Upper cover of a window cleaning robot; 60,000 a year. Datum: robot centre on the glass, z outward, mm.

- Tray below: 241 square, R7, to z 30; its lip, 238.6 square, reaches z 32.
- Posts at (±82, ±108), (±108, ±64) meet it at z 52 with 2.9 screws, in cups 7 wide at the foot and 1.5 deep that take its bosses. At (82, -108), (108, -64) M3 tips reach z 53.5 instead.
- It carries a steel plate at (80, -98), (100, -76), z 52, and two tanks at (±92, ±58), z 55.5.
- Tank nozzles, 18.7 round (y 0, z 42.5), and fillers, 34.7 x 16.2 oval (y ∓32.3, z 44.5), end at x ±120.
- Top, z 83: flush oval panel 203 x 121 x 1.5; strap stud, neck 6.4, at (0, -78.5) to z 80; button at (0, 66), with 2.2 screws at y ±5.9, lamps at x ±5.9, board top z 73.8.
- 6.4 grommets: (94, -106), (106, -94).
- Fan air leaves toward ±y.
- Strap pull 50 N; splashes.

The cover is large, visible and full of fixing points, so I mould it in ABS with a 2.2 mm wall. One core forms the inside, and a slide on each wall forms the side openings.

The walls rise almost straight, then slope to the oval top. A 1.5 mm pocket with 0.15 mm of play sets the panel flush. Each wall toward ±y has two fields of sixteen 5.6 x 2 mm slots for the fan's air.

At the seam the wall is rebated to 1.05 mm, so it closes over the tray's lip with 0.15 mm of play. Nozzle and filler holes leave 0.15 mm all round.

Bosses hang from the roof to each fixing height. Two have clearance holes for the M3 tips. The stud's neck sits in a close bore in a 12 mm boss, which takes the strap's sideways pull. Ribs 1.2 mm thick and 3 mm deep stiffen the flat deck. Where the roof has a shallow recess over each tank, the inside follows it, so the wall stays even.

The model, in CadQuery:

```python
"""Shell."""

import cadquery as cq
from math import atan2, degrees, radians, tan

HEIGHT = 83
DRAFT = 0.6  # degrees, on every moulded wall, boss and rib that has none of its own
BOSS, PILOT, CLEARANCE = 6, 2.3, 3.2  # for 2.9 screws that cut their own thread
SMALL_BOSS = 4.4
SMALL_CLEARANCE = 2.4
RIB = 1.2
SMALL_BOARD_T = 0.8
CORNERS = [(-1, -1), (1, -1), (1, 1), (-1, 1)]
SHELL_WALL = 2.2
SEAM_Z, SEAM_GAP = 30, 0.3
SEAM_HALF, CORNER_R = 120.5, 7
FACET_Z, FACET_HALF = 44.5, 120.1  # foot of the four corner facets
SHOULDER_Z, SHOULDER_HALF, SHOULDER_R, SHOULDER_BLEND = 59.5, 119.7, 42, 2
PANEL_W, PANEL_L, PANEL_T, PANEL_GAP, PANEL_RIM = 121, 203, 1.5, 0.15, 1.3
CROWN_SPLIT = 41  # degrees of the panel's round end that run down to each corner
CEILING_HALF_W = 65  # flat underside of the deck
DECK_Z = HEIGHT - PANEL_T
CEILING_Z = DECK_Z - SHELL_WALL
DECK_RIB_X, DECK_RIB_Y, DECK_RIB_H = 20, 52, 3
LIP_H = 2
LIP_T = 1
LIP_PLAY = 0.15
ROOF_SLOPE = degrees(atan2(HEIGHT - SHOULDER_Z, SHOULDER_HALF - PANEL_W / 2 - PANEL_RIM))
RECESS_FRONT, RECESS_BACK, RECESS_L, RECESS_R, RECESS_DEPTH, RECESS_BEVEL = 99, 73, 30, 4, 1.4, 58
VENT_X, VENT_Z, VENT_FIELD, VENT_FIELD_DEPTH = 40, 46, (33, 18.5), 0.4
VENT_SLOT, VENT_PITCH, VENT_COUNT = (5.6, 2), (3.85, 8.2), (8, 2)
NOZZLE_Z = 42.5
NOZZLE_HOLE = 19
FILLER_Y, FILLER_Z, FILLER_L, FILLER_H = -32.3, 44.5, 35, 16.5
ROPE_HOLE, LEAD_HOLE = (94, -106), (106, -94)
EYELET_NECK = 6.4
TOWERS = [(sx * x, sy * y) for x, y in ((82, 108), (108, 64)) for sx, sy in CORNERS]  # shell screws
TOWER_Z = 52
SHELL_BOSS = 6.6
BUTTON_Y = 66
BEZEL_SCREW_Y, LAMP_X, LAMP_HOLE = 5.9, 5.9, 2
STUD_Y = -78.5
STUD_NECK = 6.4
STUD_FOOT_Z, STUD_SEAT_Z = 80, 77.4
BUTTON_BOARD_Z = 73
ANCHOR_TOWERS = [TOWERS[1], TOWERS[5]]
ANCHOR_SCREWS = [(80, -98), (100, -76)]
PLAIN_TOWERS = [place for place in TOWERS if place not in ANCHOR_TOWERS]
TANK_Z = (27, 55.5)
TANK_EAR_X = 92
TANK_EAR_Y = 58


def lean(run, draft=DRAFT):
    """How far a drafted face moves sideways over that run."""
    return abs(run) * tan(radians(draft))


def pin(places, d, tip, root, draft=DRAFT):
    """Round bosses or cored holes along z: d across at the tip, wider toward the root."""
    radii = (d / 2, d / 2 + lean(root - tip, draft))[::1 if tip < root else -1]
    cone = cq.Solid.makeCone(*radii, abs(root - tip), cq.Vector(0, 0, min(tip, root)))
    return cq.Workplane().pushPoints(places).eachpoint(lambda loc: cone.moved(loc), True)


def bore(places, d, z0, z1):
    """Straight holes along z."""
    return cq.Workplane(origin=(0, 0, z0)).pushPoints(places).circle(d / 2).extrude(z1 - z0)


def lead_in(places, d, z, way, size=0.3):
    """A chamfer on the mouth of a hole at z that opens up (1) or down (-1)."""
    return pin(places, d - 0.2, z - way * (size + 0.1), z, 45)


def screw_hole(places, mouth, end, d=PILOT):
    """A cored pilot hole, d across at half its depth, with its lead-in."""
    hole = pin(places, d - lean(end - mouth), end, mouth)
    return hole.add(lead_in(places, d + 0.1, mouth, 1 if mouth > end else -1))


def block(length, width, radius, tip, root, draft=DRAFT):
    """A rib, wall or pocket along z with round corners: that size at its tip, wider toward its root."""
    grow = lean(root - tip, draft)
    foot = cq.Sketch().rect(length + 2 * grow, width + 2 * grow)
    if radius:
        foot = foot.vertices().fillet(radius + grow)
    plane = cq.Plane((0, 0, root), (1, 0, 0), (0, 0, tip - root))
    return cq.Workplane(plane).placeSketch(foot).extrude(abs(tip - root), taper=draft)


def square_outline(half, radius, z):
    """A section of the body: a square with round corners."""
    inner, edges = half - radius, []
    for turn in (0, 90, 180, 270):
        side = [
            cq.Edge.makeLine(cq.Vector(half, -inner, z), cq.Vector(half, inner, z)),
            cq.Edge.makeCircle(radius, cq.Vector(inner, inner, z), cq.Vector(0, 0, 1), 0, 90),
        ]
        edges += [edge.rotate(cq.Vector(0, 0, 0), cq.Vector(0, 0, 1), turn) for edge in side]
    return cq.Wire.assembleEdges(edges)


def crown_outline(half_w, half_l, z):
    """The oval on top, in eight edges that answer those of the square."""
    centre, edges = half_l - half_w, []
    for turn in (0, 180):
        side = [cq.Edge.makeLine(cq.Vector(half_w, -centre, z), cq.Vector(half_w, centre, z))]
        side += [
            cq.Edge.makeCircle(half_w, cq.Vector(0, centre, z), cq.Vector(0, 0, 1), a, b)
            for a, b in ((0, CROWN_SPLIT), (CROWN_SPLIT, 180 - CROWN_SPLIT), (180 - CROWN_SPLIT, 180))
        ]
        edges += [edge.rotate(cq.Vector(0, 0, 0), cq.Vector(0, 0, 1), turn) for edge in side]
    return cq.Wire.assembleEdges(edges)


def shell_form(inset=0):
    """Walls, corner facets and roof as one loft; with an inset, the room under them."""
    form = cq.Solid.makeLoft([
        square_outline(SEAM_HALF - inset, CORNER_R - inset, SEAM_Z + SEAM_GAP - inset),
        square_outline(FACET_HALF - inset, CORNER_R - inset, FACET_Z - 0.35 * inset),
        square_outline(SHOULDER_HALF - inset, SHOULDER_R - inset, SHOULDER_Z - 0.7 * inset),
        crown_outline(CEILING_HALF_W if inset else PANEL_W / 2 + PANEL_RIM, PANEL_L / 2 + PANEL_RIM, DECK_Z - inset if inset else HEIGHT),
    ], True)
    return cq.Workplane(obj=form)


def shoulder_recess(deeper=0):
    """The shallow trapezoid over each tank."""
    spread = (RECESS_FRONT - RECESS_BACK) / 2 / RECESS_L
    sections = []
    for z in (-RECESS_DEPTH - deeper, 1):
        grow = lean(z + RECESS_DEPTH + deeper, RECESS_BEVEL) + 0.55 * deeper
        front, back = RECESS_FRONT / 2 + 4 * spread + 1.1 * grow, RECESS_BACK / 2 + (1.1 - spread) * grow
        section = (
            cq.Sketch()
            .polygon([(4, -front), (4, front), (-RECESS_L - grow, back), (-RECESS_L - grow, -back), (4, -front)])
            .vertices("<X")
            .fillet(RECESS_R + grow)
        )
        sections.append(section.moved(cq.Location(cq.Vector(0, 0, z))))
    recess = (
        cq.Workplane()
        .placeSketch(*sections)
        .loft(ruled=True)
        .rotate((0, 0, 0), (0, 1, 0), ROOF_SLOPE)
        .translate((SHOULDER_HALF, 0, SHOULDER_Z))
    )
    return recess.union(recess.rotate((0, 0, 0), (0, 0, 1), 180))


TANK_SCREWS = [(sx * TANK_EAR_X, sx * sy * TANK_EAR_Y) for sx in (1, -1) for sy in (-1, 1)]

# all that the core forms
rebate = SHELL_WALL - LIP_T - LIP_PLAY
room = (
    shell_form(SHELL_WALL)
    .union(block(2 * (SEAM_HALF - rebate), 2 * (SEAM_HALF - rebate), CORNER_R - rebate, SEAM_Z + LIP_H + SEAM_GAP, SEAM_Z))
    .cut(shoulder_recess(SHELL_WALL))
    .cut(pin(TOWERS + ANCHOR_SCREWS, SHELL_BOSS, TOWER_Z, HEIGHT))
    .cut(pin(TANK_SCREWS, BOSS, TANK_Z[1], HEIGHT))
    .cut(pin([(0, STUD_Y)], 2 * BOSS, STUD_SEAT_Z, HEIGHT))
    .cut(pin([(0, BUTTON_Y - BEZEL_SCREW_Y), (0, BUTTON_Y + BEZEL_SCREW_Y)], SMALL_BOSS + 0.2, BUTTON_BOARD_Z + SMALL_BOARD_T, HEIGHT))
)
for side in (-1, 1):
    room = room.cut(block(RIB, PANEL_L + 10, 0, CEILING_Z - DECK_RIB_H, HEIGHT).translate((side * DECK_RIB_X, 0, 0)))
    room = room.cut(block(PANEL_W + 30, RIB, 0, CEILING_Z - DECK_RIB_H, HEIGHT).translate((0, side * DECK_RIB_Y, 0)))

panel_seat = (
    cq.Workplane(origin=(0, 0, DECK_Z))
    .slot2D(PANEL_L + 2 * PANEL_GAP, PANEL_W + 2 * PANEL_GAP, 90)
    .extrude(2 * PANEL_T)
)
shell = (
    shell_form()
    .edges()
    .filter(lambda e: abs(e.Center().z - SHOULDER_Z) < 0.01)
    .fillet(SHOULDER_BLEND)
    .cut(shoulder_recess())
    .cut(panel_seat)
    .cut(room)
    .cut(bore([ROPE_HOLE, LEAD_HOLE], EYELET_NECK, TOWER_Z, HEIGHT))
)
for places, mouth, depth, d in (
    (PLAIN_TOWERS, TOWER_Z, 9.5, PILOT),
    (ANCHOR_TOWERS, TOWER_Z, 9.5, CLEARANCE + 0.2),
    (ANCHOR_SCREWS, TOWER_Z, 12.5, PILOT),
    (TANK_SCREWS, TANK_Z[1], 12.5, PILOT),
):
    shell = shell.cut(screw_hole(places, mouth, mouth + depth, d))
shell = (
    shell
    .cut(bore([(0, STUD_Y)], CLEARANCE, STUD_SEAT_Z, HEIGHT))
    .cut(bore([(0, STUD_Y)], STUD_NECK + 0.2, STUD_FOOT_Z, HEIGHT))  # takes the strap's pull
    .cut(bore([(0, BUTTON_Y)], 6.6, CEILING_Z, HEIGHT))  # for the button's washer
    .cut(bore([(0, BUTTON_Y - BEZEL_SCREW_Y), (0, BUTTON_Y + BEZEL_SCREW_Y)], SMALL_CLEARANCE, BUTTON_BOARD_Z, HEIGHT))
    .cut(bore([(-LAMP_X, BUTTON_Y), (LAMP_X, BUTTON_Y)], LAMP_HOLE, CEILING_Z, HEIGHT))
)

# Two fields of slots through the -y wall
wall_inside = FACET_HALF - SHELL_WALL - 0.6
openings = []
for x in (-VENT_X, VENT_X):
    openings.append(
        block(*VENT_FIELD, 2, -VENT_FIELD_DEPTH, 0.6, 20)
        .rotate((0, 0, 0), (1, 0, 0), 90)
        .translate((x, -FACET_HALF, VENT_Z))
    )
    openings.append(
        cq.Workplane("XZ", origin=(0, -wall_inside, 0))
        .center(x, VENT_Z)
        .rarray(*VENT_PITCH, *VENT_COUNT)
        .slot2D(*VENT_SLOT, 90)
        .extrude(4)
    )

# The nozzle's hole and the filler's oval through the +x wall
openings.append(
    cq.Workplane("YZ", origin=(wall_inside, 0, 0))
    .moveTo(0, NOZZLE_Z)
    .circle(NOZZLE_HOLE / 2)
    .moveTo(FILLER_Y, FILLER_Z)
    .slot2D(FILLER_L, FILLER_H)
    .extrude(4)
)
for turn in (0, 180):
    for opening in openings:
        shell = shell.cut(opening.rotate((0, 0, 0), (0, 0, 1), turn))

result = shell
```
